- In a hand winch's load brake, this wheel lies between two friction discs. It turns with them while the load rises. When the crank is let go, a pawl stops it and the discs hold the load.
- Bore: takes a pressed-in dry bush, 35.7 mm outside and 9.5 mm long, which turns on the brake's journal. The discs may not rub on the bush.
- Discs: 50.8 mm outside, 32.1 mm inside, one on each face, squeezed with 3.8 kN. They slip on the wheel during lowering.
- Pawl: 10 mm thick, pivoting 42 mm from the wheel's axis. It pushes at 28.5 mm radius, along the tangent through its pivot. Its eye has 9.5 mm radius, which leaves 32.5 mm for the wheel.
- Holding torque: 55 Nm, arriving with a jerk.
- The crank may run back 30° at most, of which play elsewhere takes 2°.
- Housed but not sealed, outdoors; runs without oil.
- 3,000 wheels a year.

Run-back sets the tooth count. Fifteen teeth catch every 24°, or 26° with the play; twelve would use up all 30°.

The pawl presses with 55 Nm / 28.5 mm = 1.9 kN, and the discs rub on both faces. So I want a hard skin on a core that takes the jerk: 16MnCr5, laser cut with the bore undersize, case-hardened, then ground flat. Last, the bore is hard-turned to 35.72 mm H7, because a laser-cut and hardened bore is not true enough for the bush's press fit.

- **Diameters:** the roots lie at 53 mm, outside the 50.8 mm discs, so no disc edge hangs over a gap. Tips at 61 mm pass the pawl's eye with 2 mm to spare.
- **Catching faces:** undercut by 2° of wheel angle from tip to root, so the load draws the pawl in instead of pushing it out. The root corners are rounded to 0.6 mm.
- **Thickness:** 9.7 mm. A bush 9.5 mm long would stay about 0.1 mm below each face. That keeps only new discs off it: they reach inward over the bush's end, and once the wheel has worn 0.1 mm into a disc, the unworn ring inside rubs on the bush. So I ask the designer who chose the bush for one 5.5 mm long, and have it pressed in to mid-thickness with a stepped punch. It then lies 2.1 mm below each face, more than a disc's whole 2 mm, and carries the pawl's 1.9 kN at 11 MPa, which is little for a dry bush.

Where the wheel backs them, the discs carry 3.8 kN / 1,025 mm² = 3.7 MPa.

The model, in FreeCAD, is the finished wheel without its bush. The laser cuts the bore to 35.3 mm, which leaves 0.2 mm a side for the hard turning:

```python
"""Ratchet wheel."""

from math import cos, hypot, radians, sin
import FreeCAD as App
import Part
from FreeCAD import Vector

IN = 25.4
RATCHET_D, RATCHET_ROOT, RATCHET_T, RATCHET_TEETH = 61, 53, 9.7, 15
RATCHET_BORE = 45 / 32 * IN  # hard-turned to this; laser cut at 35.3
TOOTH_LAND = 3
TOOTH_HOOK = 2
BITE_R = (RATCHET_D + RATCHET_ROOT) / 4


def polar(r, angle):
    return Vector(r * cos(radians(angle)), r * sin(radians(angle)), 0)


tooth = ((RATCHET_D / 2, -TOOTH_LAND), (RATCHET_D / 2, 0), (RATCHET_ROOT / 2, -TOOTH_HOOK))
outline = [polar(r, a + 360 / RATCHET_TEETH * k) for k in range(RATCHET_TEETH) for r, a in tooth]
wheel = Part.Face(Part.makePolygon(outline + outline[:1])).extrude(Vector(0, 0, RATCHET_T))
roots = [e for e in wheel.Edges if all(hypot(v.X, v.Y) < BITE_R for v in e.Vertexes)]
wheel = wheel.makeFillet(0.6, roots)
wheel = wheel.cut(Part.makeCylinder(RATCHET_BORE / 2, RATCHET_T))

result = wheel
Part.show(result)
```
